The supply cable's cores end on a circuit board inside a signal tower's stalk. Design its outline and holes; the circuit is separate. Heights are from the stalk's top shoulder, and the board hangs upright on the axis.

- Stalk: bore 21.5 mm at the shoulder, narrowing to 20.8 mm at 40 mm below it. Two opposite notches, 23.1 mm across and 1.9 mm wide, have their floor at 3.8 mm.
- The board's top edge must lie at 6.8 mm, where the next piece rests on it.
- Upward link: four-way socket, 2.54 mm pitch, 0.64 mm square pins. Its solder row is 10 mm below the top edge.
- Cable: four cores of 0.25 mm² arrive from below in a bundle 3.5 mm across. Handling must not load their solder joints.
- Room: 50 mm long.
- Yearly need: 20,000.

The board has to hang without screws, so its top 3 mm widens into two ears, 22.8 mm across, that rest on the notch floors. That puts the top edge at 6.8 mm. Below them it is 20 mm wide, which clears the narrowing bore. I use 1.6 mm glass-epoxy, which fits the notches with 0.3 mm of play, etched and routed in panels.

At 45 mm long there is room to separate the cores' solder joints from their strain relief. Four 0.85 mm holes at 4.2 mm pitch sit 19 mm above the lower edge. Two slots of 4 × 2 mm lie 14 mm below them, for a 2.5 mm cable tie. The bridge between the slots is 3.5 mm, as wide as the bundle, so the tie pulls the cores flat on the board and a tug ends there. The socket's row has 1 mm holes for its square pins.

CAD program (CadQuery, mm):

```python
"""Input board, drawn flat. Y is the height above its lower edge, which hangs 38.2 mm below the stalk's shoulder."""

import cadquery as cq

BOARD_W = 21
BOARD_T = 1.6
BOARD_CORNER = 0.5
INPUT_W = 20
INPUT_H = 45
EARS_W = 22.8
EAR_H = 3
PINS = 4
PITCH = 2.54
PIN_HOLE = 1
PIN_BEND = 1.5
SOCKET_L = 8.5
CORE_PITCH = 4.2
CORE_ROW = 19
CORE_HOLE = 0.85
TIE_ROW, TIE_PITCH, TIE_SLOT_L, TIE_SLOT_W = 5, 5.5, 4, 2  # slots for a 2.5 mm cable tie round the cores
SOCKET_ROW = PIN_BEND + SOCKET_L  # below the board's top edge


def board_outline(height, width=BOARD_W, top_width=BOARD_W):
    """The input board is wider at its top, where its ears hang in the tube's notches."""
    ears = cq.Workplane("XY").center(0, height - EAR_H / 2).rect(top_width, EAR_H).extrude(BOARD_T)
    return (
        cq.Workplane("XY")
        .center(0, height / 2)
        .rect(width, height)
        .extrude(BOARD_T)
        .union(ears)
        .edges("|Z")
        .filter(lambda e: abs(e.Center().x) < width / 2 + 0.01)
        .fillet(BOARD_CORNER)
    )


def input_outline():
    """The cores are tied to the bridge between two slots, so that no pull or bending reaches their solder joints."""
    return (
        board_outline(INPUT_H, INPUT_W, EARS_W)
        .faces(">Z")
        .workplane(origin=(0, TIE_ROW, BOARD_T))
        .rarray(TIE_PITCH, 1, 2, 1)
        .slot2D(TIE_SLOT_L, TIE_SLOT_W, 90)
        .cutThruAll()
    )


def bare_board(board, *rows):
    """rows of holes: (height, count, pitch, diameter)"""
    for y, count, pitch, d in rows:
        board = board.faces(">Z").workplane(origin=(0, y, BOARD_T)).rarray(pitch, 1, count, 1).hole(d)
    return board


result = bare_board(input_outline(), (CORE_ROW, PINS, CORE_PITCH, CORE_HOLE), (INPUT_H - SOCKET_ROW, PINS, PITCH, PIN_HOLE))
```
